Datum: floor under the robot's centre; x forward, z up; mm.
- Front half of a round robot's side, radius 175. It yields 4 rearward when struck and must ride up 16 sills.
- Chassis: nose radius 166.3 about x −4, with ears out to radius 172 about the same point at ±26 to 33 and ±64 to 76 degrees; sliding surface at z 19.4; stops at x 9.8 and 21.8, |y| 158 to 163.5.
- Top cover: edge radius 165 about x −4, z 76.2 to 79; its skirts run rearward from x −15.
- Two springs press forward at y ±59, z 32, together about 3 N.
- Light beams at x 130, y ±73, in slots 5 wide, z 62 to 71; cut after 2 of travel.
- A keeper strip, which reaches down to z 14 and is bevelled at 35 degrees along its outer edge up to z 16.3 and upright above that, screws on from below at z 16.8: 2.2 screws at radius 170.2, ±12, 40, 54 and 84 degrees.
- Bonded front pane 279 wide, 1.5 thick, z 29.5 to 70.5, with sensors behind. Oval panes 17 x 32 at ±78 degrees, z 45.
- Knocks: 4 kg at 0.3 m/s.
- 60,000 a year.

Each knock brings up to ½ × 4 × 0.3² = 0.18 J, many times a day, so I take tough PC-ABS with a 2.6 mm wall. Injection moulding forms the shell with its guides; slides make the windows and the ends, and inner slides, which draw away from the wall, make the hollow between the guides and the rim.

Four shoes, 8 mm wide, run 0.1 mm above the chassis. The two at the ends lie between the stops: 12 mm of room less 8 mm of shoe gives the 4 mm of travel. Webs brace these two.

Vanes 2 mm thick at the root end at x 132, so they reach the beams after 2 mm, with at least 1.5 mm of air each side in the slots.

The front pane lies flush in a 1.5 mm rebate. The 1.1 mm left behind it is opened only where the sensors look out.

A raised strip round the front of the foot takes the first contact. Below, the foot is bevelled at 35 degrees from z 16.8 to 18.8: a 16 mm edge just passes under it and meets the keeper's bevel, 0.3 mm below its top, on which the nose rides up. If the nose dips by 0.3 to 0.8 mm, a sharp edge meets the keeper's upright rim instead and may catch there. The keeper's bevel should therefore lie 0.6 mm farther in: that raises it by 0.6 × tan 35° = 0.4 mm and leaves only 0.1 mm upright. If the nose dips farther, the edge meets the foot's own slope first. Eight bosses take the keeper's screws.

The part in FreeCAD (millimetres):

```python
"""Bumper."""

import FreeCAD as App
import Part
from FreeCAD import Vector
from math import atan2, cos, degrees, hypot, radians, sin, sqrt, tan

DRAFT = 0.6
SKIN_DRAFT = 1
SMALL = dict(boss=4.8, pilot=1.75)  # for tapping screws of 2.2
RADIUS = 175
HEM = 17
FLOOR = 19.4
SHOULDER = 75
CEILING = 76.2
RIM_Z = 80.5
RIM_R = 165.5
BUMP, BUMPER_WALL, BUMPER_END, BUMPER_FOOT = 4, 2.6, -7.5, 16.8
RUB_R, RUB_TOP, RUB_END, WINDOW_BAND = 176.8, 26, 48, 2.2
RAMP_R, RAMP_SLOPE = 174, 0.7
PANE, OVAL, OVAL_ANGLE, OVAL_Z = 1.5, (17, 32), 78, 45
RETAINER_R = 170.2
RETAINER_ANGLES = (12, 40, 54, 84)
BUMPER_BOSS_TOP = 24
VANE_Y = 73
VANE_Z = 65
FORK_X = 120
BEAM = 10
SHOE_W, SHOE_Z, SHOE_Y, SHOE_R, STOP_SHOE_Y = 8, (FLOOR + 0.1, FLOOR + 3), 82, 164.6, 160  # the four shoes on which it slides
SIDES = (1, -1)  # left, right


def polar(r, angle, centre=(0, 0)):
    return centre[0] + r * cos(radians(angle)), centre[1] + r * sin(radians(angle))


def both(*points):
    """Each point and its twin on the other side."""
    return [(x, side * y) for x, y in points for side in SIDES]


def turned(point, angle, centre=(0, 0)):
    return polar(hypot(*point), degrees(atan2(point[1], point[0])) + angle, centre)


RETAINER_SCREWS = both(*(polar(RETAINER_R, angle) for angle in RETAINER_ANGLES))
STOP_SHOE_X, STOP_WEB_Y = polar(RETAINER_R, RETAINER_ANGLES[-1], (0, -SMALL["boss"] / 2 - 0.1))


def outline(*corners):
    """A polygon; a third number rounds that corner."""
    turns = []
    for i, (x, y, *r) in enumerate(corners):
        at = Vector(x, y, 0)
        if not r:
            turns.append((at, None, at))
            continue
        last, following = corners[i - 1], corners[(i + 1) % len(corners)]
        before = (Vector(last[0], last[1], 0) - at).normalize()
        after = (Vector(following[0], following[1], 0) - at).normalize()
        half = before.getAngle(after) / 2
        start = at + before * (r[0] / tan(half))
        end = at + after * (r[0] / tan(half))
        middle = at + (before + after).normalize() * (r[0] / sin(half) - r[0])
        turns.append((start, Part.Arc(start, middle, end).toShape(), end))
    edges = []
    for (_, arc, end), (start, _, _) in zip(turns, turns[1:] + turns[:1]):
        if arc:
            edges.append(arc)
        edges.append(Part.LineSegment(end, start).toShape())
    return Part.Face(Part.Wire(edges))


def rect(x0, x1, y0, y1, r=0):
    corners = [(x0, y0), (x1, y0), (x1, y1), (x0, y1)]
    return outline(*((x, y, r) if r else (x, y) for x, y in corners))


def pair(x0, x1, y0, y1):
    """The bounds of a rectangle and of its twin on the other side."""
    return [(x0, x1, y0, y1), (x0, x1, -y1, -y0)]


AXES = {
    "z": (App.Rotation(), 1),
    "x": (App.Rotation(Vector(1, 1, 1), 120), 1),
    "y": (App.Rotation(Vector(1, 0, 0), 90), -1),
}


def prism(face, a, b, along="z"):
    """A straight prism from a to b."""
    rotation, way = AXES[along]
    solid = face.translated(Vector(0, 0, way * a)).extrude(Vector(0, 0, way * (b - a)))
    return solid.transformed(App.Placement(Vector(), rotation).toMatrix())


def tapered(x0, x1, y0, y1, a, b, along="z"):
    """A block on a rectangle at a, which narrows by the draft toward b."""
    rotation, way = AXES[along]
    d = abs(b - a) * tan(radians(DRAFT))
    base = rect(x0, x1, y0, y1).OuterWire.translated(Vector(0, 0, way * a))
    tip = rect(x0 + d, x1 - d, y0 + d, y1 - d).OuterWire.translated(Vector(0, 0, way * b))
    solid = Part.makeLoft([base, tip], True, True)
    return solid.transformed(App.Placement(Vector(), rotation).toMatrix())


def spun(*profile, at=(0, 0)):
    """A profile of (radius, z) turned about an upright axis."""
    points = [Vector(-r, 0, z) for r, z in profile]
    face = Part.Face(Part.makePolygon(points + points[:1]))
    return face.revolve(Vector(0, 0, 0), Vector(0, 0, 1), 360).translated(Vector(at[0], at[1], 0))


def skin_r(z):
    return RADIUS - (z - HEM) * tan(radians(SKIN_DRAFT))


def on_skin(angle, back):
    """The x of a place on the side, so far back from a bearing."""
    return turned((sqrt(skin_r(OVAL_Z) ** 2 - back**2), back), angle)[0]


def drum(inset):
    """The body's side and chamfered rim, or a surface that far inside them."""
    low, edge, top = BUMPER_FOOT - 2 * (inset > 0), SHOULDER - 0.4 * inset, RIM_Z - 0.7 * inset
    return spun((0, low), (skin_r(low) - inset, low), (skin_r(edge) - inset, edge), (169 - 0.6 * inset, top), (0, top))


def bumper_form(inset):
    """The drum with a shoulder whose crease falls toward the nose."""
    r, lean = skin_r(SHOULDER) - inset, 0.25
    shoulder = spun((0, 0), (r + lean * SHOULDER, 0), (r - lean * 15, SHOULDER + 15), (0, SHOULDER + 15), at=(-4.4, 0))
    return drum(inset).common(shoulder)


def front_window(grow=0):
    half = [(139.5 + grow, 70.5 + grow, 2.9), (139.5 + grow, 64.3 - grow, 2.9), (120 + grow, 61.5 - grow, 12), (100 + grow, 29.5 - grow, 12)]
    return outline(*half, *((-y, z, r) for y, z, r in half[::-1]))


def laser_windows(grow=0):
    corners = [(42 - grow, 61 + grow), (83 + grow, 61 + grow), (73 + grow, 35 - grow), (38 - grow, 35 - grow)]
    return [outline(*((side * y, z, 4) for y, z in corners)) for side in SIDES]


def oval_window(x, grow=0):
    r, reach = OVAL[0] / 2 + grow, (OVAL[1] - OVAL[0]) / 2
    top, bottom = OVAL_Z + reach, OVAL_Z - reach
    return Part.Face(Part.Wire([
        Part.Arc(Vector(x + r, top, 0), Vector(x, top + r, 0), Vector(x - r, top, 0)).toShape(),
        Part.LineSegment(Vector(x - r, top, 0), Vector(x - r, bottom, 0)).toShape(),
        Part.Arc(Vector(x - r, bottom, 0), Vector(x, bottom - r, 0), Vector(x + r, bottom, 0)).toShape(),
        Part.LineSegment(Vector(x + r, bottom, 0), Vector(x + r, top, 0)).toShape(),
    ]))


def dimples():
    """Five double rows of fading triangles at the bumper's end, in (x, z)."""
    shapes = []
    for column, size in enumerate((1.3, 1.15, 0.9, 0.7)):
        across, flip = on_skin(OVAL_ANGLE, 38 - 2.7 * column), (-1) ** column
        for z in (OVAL_Z + 3.5 + 8.7 * row for row in range(-2, 3)):
            for up in SIDES:
                mid, tip = z + 1.8 * up, size * up * flip
                shapes.append(outline((across - size, mid - tip), (across + size, mid - tip), (across, mid + tip)))
    return shapes


def bumper_room():
    return bumper_form(BUMPER_WALL)


def bumper_shoes():
    """Two carry the nose on the chassis's front ears."""
    half, in_wall = SHOE_W / 2, Part.makeCylinder(RADIUS - BUMPER_WALL / 2, 30)
    nose = [prism(rect(*shoe), *SHOE_Z).cut(Part.makeCylinder(SHOE_R, 30)) for shoe in pair(0, 200, SHOE_Y - half, SHOE_Y + half)]
    stops = [prism(rect(*shoe), *SHOE_Z) for shoe in pair(STOP_SHOE_X - half, STOP_SHOE_X + half, STOP_SHOE_Y, 200)]
    return [shoe.common(in_wall) for shoe in nose + stops]


rub = spun((170, BUMPER_FOOT), (RUB_R, BUMPER_FOOT), (RUB_R - 0.2, RUB_TOP - 1.4), (174.5, RUB_TOP + 0.4), (170, RUB_TOP + 0.4))
side_view = outline((RUB_END, 0), (200, 0), (200, RUB_TOP + 0.6), (RUB_END + 0.6, RUB_TOP + 0.6, 6))
bumper = bumper_form(0).fuse(rub.common(prism(side_view, -200, 200, "y"))).removeSplitter()
bumper = bumper.cut(bumper_room())
bumper = bumper.cut(spun((0, CEILING - 1), (RIM_R, CEILING - 1), (RIM_R, RIM_Z + 1), (0, RIM_Z + 1)))
bumper = bumper.cut(spun((RAMP_R - 1, BUMPER_FOOT - RAMP_SLOPE), (RAMP_R + 4, BUMPER_FOOT - RAMP_SLOPE), (RAMP_R + 4, BUMPER_FOOT + 4 * RAMP_SLOPE)))
low, high = HEM - 1, RIM_Z + 1
end_view = outline((-200, low), (BUMPER_END, low), (BUMPER_END + (high - low) * tan(radians(DRAFT)), high), (-200, high))
bumper = bumper.cut(prism(end_view, -200, 200, "y"))

# rebate of the front window, the sunk band along its lower edge, and the openings behind it
bumper = bumper.cut(prism(front_window(0.1), 90, 180, "x").cut(bumper_form(PANE)))
band = prism(front_window(WINDOW_BAND), 90, 180, "x").common(Part.makeBox(200, 400, 67, Vector(0, -200, 0)))
bumper = bumper.cut(band.cut(bumper_form(0.2)))
bumper = bumper.cut([prism(window, 140, 180, "x") for window in [*laser_windows(-3), rect(-16, 16, 40, 58, 4)]])
for side in SIDES:
    opening, rebate = [prism(oval_window(on_skin(OVAL_ANGLE, 0) - 0.4, grow), side * 160, side * 180, "y") for grow in (0.15, 1.8)]
    skin = drum(0.4)
    marks = [prism(dimple, side * 160, side * 180, "y").cut(skin) for dimple in dimples()]
    bumper = bumper.cut([opening, rebate.cut(drum(0.7))] + marks)

boss_r, boss_h = (SMALL["boss"] + 0.1) / 2, BUMPER_BOSS_TOP - BUMPER_FOOT
boss = Part.makeCone(boss_r - boss_h * tan(radians(DRAFT)), boss_r, boss_h, Vector(RETAINER_R, 0, BUMPER_FOOT))
tie = tapered(RETAINER_R, RETAINER_R + 3, -1.8, 1.8, BUMPER_BOSS_TOP, BUMPER_FOOT)
bosses = [shape.rotated(Vector(0, 0, 0), Vector(0, 0, 1), side * angle) for angle in RETAINER_ANGLES for side in SIDES for shape in (boss, tie)]
bumper = bumper.fuse(bosses).removeSplitter()
bumper = bumper.fuse(bumper_shoes()).removeSplitter()
webs = [tapered(*web, SHOE_Z[0], BUMPER_BOSS_TOP) for web in pair(STOP_SHOE_X, STOP_SHOE_X + SHOE_W / 2, STOP_WEB_Y, RETAINER_R + 2)]
bumper = bumper.fuse(webs).removeSplitter()  # webs that brace the two at the ends

pilot_r, lead = SMALL["pilot"] / 2, 0.3
bores = []
for x, y in RETAINER_SCREWS:
    mouth = Vector(x, y, BUMPER_FOOT)
    bores.append(Part.makeCylinder(pilot_r, BUMPER_BOSS_TOP - 1 - BUMPER_FOOT, mouth))
    bores.append(Part.makeCone(pilot_r + lead, pilot_r, lead, mouth))
bumper = bumper.cut(bores)

# vanes for the bump switches
vanes = [tapered(side * VANE_Y - 1, side * VANE_Y + 1, VANE_Z - 0.4, VANE_Z + 4.4, 158, FORK_X + BEAM + BUMP / 2, "x") for side in SIDES]
bumper = bumper.fuse([vane.common(bumper_form(PANE + 0.5)) for vane in vanes]).removeSplitter()

result = bumper
Part.show(result)
```
